- Passes a motor's torque to the hollow input gear of a robot's base reducer (36.75:1).
- Datum: the input gear's flange face, 112 mm across, with six M5 threads on a 100 mm circle and a spigot of 83.97 mm, 3.5 high.
- A fixed tube of 70 mm outside diameter passes through the middle.
- Above it, a ball bearing 80 × 100 × 10 steadies this part; its lower face is 24 mm from the datum.
- Mating pinion: module 2, 24 teeth, centre distance 108 mm, reduction 3.5. Its teeth span −1 to 17 mm from the datum.
- Chamber: 182 mm bore, greased.
- Torque 27 N m rated, 67 N m peak, at up to 1160 rpm, reversing.
- Yearly need: 300.

The ratio fixes 84 teeth of module 2, 172 mm over the tips, inside the 182 mm chamber. At peak the tooth force is 67/0.084 = 800 N. On a 16 mm face that is about 60 MPa at the root, so wear decides the material: 16MnCr5, hobbed, case-hardened, with the fits ground.

A recess of 84 mm, 4 deep, centres the wheel on the input gear. The bore is 72 mm and clears the fixed tube by 1 mm all round.

The bearing overhangs the screw circle. An 86 mm shoulder therefore lifts it 8 mm above the toothed rim, and the 5 mm screw heads run 3 mm below it. The journal is 80.01 mm, a light press.

Teeth are cut 0.08 mm thin. With a like pinion that is 0.16 mm of play, and the reducer divides it to 0.16/84/36.75 = 0.05 mrad at the base axis.

The part in FreeCAD (millimetres):

```python
"""J1 wheel."""

import math
import FreeCAD as App
import Part
from FreeCAD import Vector

LEAD = 0.5  # lead-in of seats and spigots
TIGHT = 0.01


def polar(radius, angle):
    return radius * math.cos(math.radians(angle)), radius * math.sin(math.radians(angle))


J1_BORE = 72
WHEEL_BEARING = (80, 100, 10, 87)
J1_PILOT = 4
J1_MODULE = 2
J1_WHEEL_TEETH = 84
J1_GEAR_Z = 198
J1_GEAR_FACE = 16
J1_WHEEL_PILOT = 84
J1_WHEEL_BOLTS = (100, 6, 5.5)  # circle, count, clearance hole
J1_BEARING_Z = 222


def backlash(module):
    return 0.04 * module


def tooth_half(module, teeth, r):
    """Half the angle that an involute tooth takes at radius r."""
    involute = lambda a: math.tan(a) - a
    pitch, pressure = module * teeth / 2, math.radians(20)
    return (math.pi * module / 2 - backlash(module)) / (2 * pitch) + involute(pressure) - involute(math.acos(min(pitch * math.cos(pressure) / r, 1)))


def tooth_gaps(module, teeth, start, end):
    """The gaps of a spur gear; a tooth points along +X."""
    pitch = module * teeth / 2
    radii = [pitch + module * k for k in (-1.25, -0.8, -0.4, 0, 0.5, 1.05)]
    flanks = [[Vector(*polar(r, way * math.degrees(math.pi / teeth - tooth_half(module, teeth, r))), start) for r in radii] for way in (1, -1)]
    outside = Vector(radii[-1] + module, 0, start)
    curves = []
    for points in flanks:
        curve = Part.BSplineCurve()
        curve.interpolate(points)
        curves.append(curve.toShape())
    outline = Part.Wire([
        curves[0],
        Part.makeLine(flanks[0][-1], outside),
        Part.makeLine(outside, flanks[1][-1]),
        curves[1],
        Part.makeLine(flanks[1][0], flanks[0][0]),
    ])
    gap = Part.Face(outline).extrude(Vector(0, 0, end - start))
    return [gap.rotated(Vector(0, 0, 0), Vector(0, 0, 1), (k + 0.5) * 360 / teeth) for k in range(teeth)]


def tip(module, teeth):
    return module * (teeth + 2)


J1_JOURNAL = J1_BEARING_Z - J1_GEAR_Z
top = J1_JOURNAL + WHEEL_BEARING[2]
gear_r = tip(J1_MODULE, J1_WHEEL_TEETH) / 2
shoulder_r = (WHEEL_BEARING[3] - 1) / 2
journal_r = (WHEEL_BEARING[0] + TIGHT) / 2
pilot_r = J1_WHEEL_PILOT / 2
bore_r = J1_BORE / 2

# The (radius, z) corners of the outside, then of the bore from the top down
section = [
    (gear_r - LEAD, 0),
    (gear_r, LEAD),
    (gear_r, J1_GEAR_FACE - LEAD),
    (gear_r - LEAD, J1_GEAR_FACE),
    (shoulder_r, J1_GEAR_FACE),
    (shoulder_r, J1_JOURNAL - LEAD),
    (shoulder_r - LEAD, J1_JOURNAL),
    (journal_r, J1_JOURNAL),
    (journal_r, top - LEAD),
    (journal_r - LEAD, top),
    (bore_r + LEAD, top),
    (bore_r, top - LEAD),
    (bore_r, J1_PILOT + LEAD),
    (bore_r + LEAD, J1_PILOT),
    (pilot_r, J1_PILOT),
    (pilot_r, LEAD),
    (pilot_r + LEAD, 0),
]
profile = Part.Face(Part.makePolygon([Vector(r, 0, z) for r, z in section + section[:1]]))
wheel = profile.revolve(Vector(0, 0, 0), Vector(0, 0, 1), 360)
wheel.rotate(Vector(0, 0, 0), Vector(0, 0, 1), 180 / J1_WHEEL_TEETH)  # the seam lies in a tooth gap

circle, count, clearance = J1_WHEEL_BOLTS
holes = [Part.makeCylinder(clearance / 2, J1_GEAR_FACE + 2, Vector(*polar(circle / 2, 360 * k / count), -1)) for k in range(count)]
wheel = wheel.cut(holes)
wheel = wheel.cut(tooth_gaps(J1_MODULE, J1_WHEEL_TEETH, -1, J1_GEAR_FACE + 1))

result = wheel
Part.show(result)
```
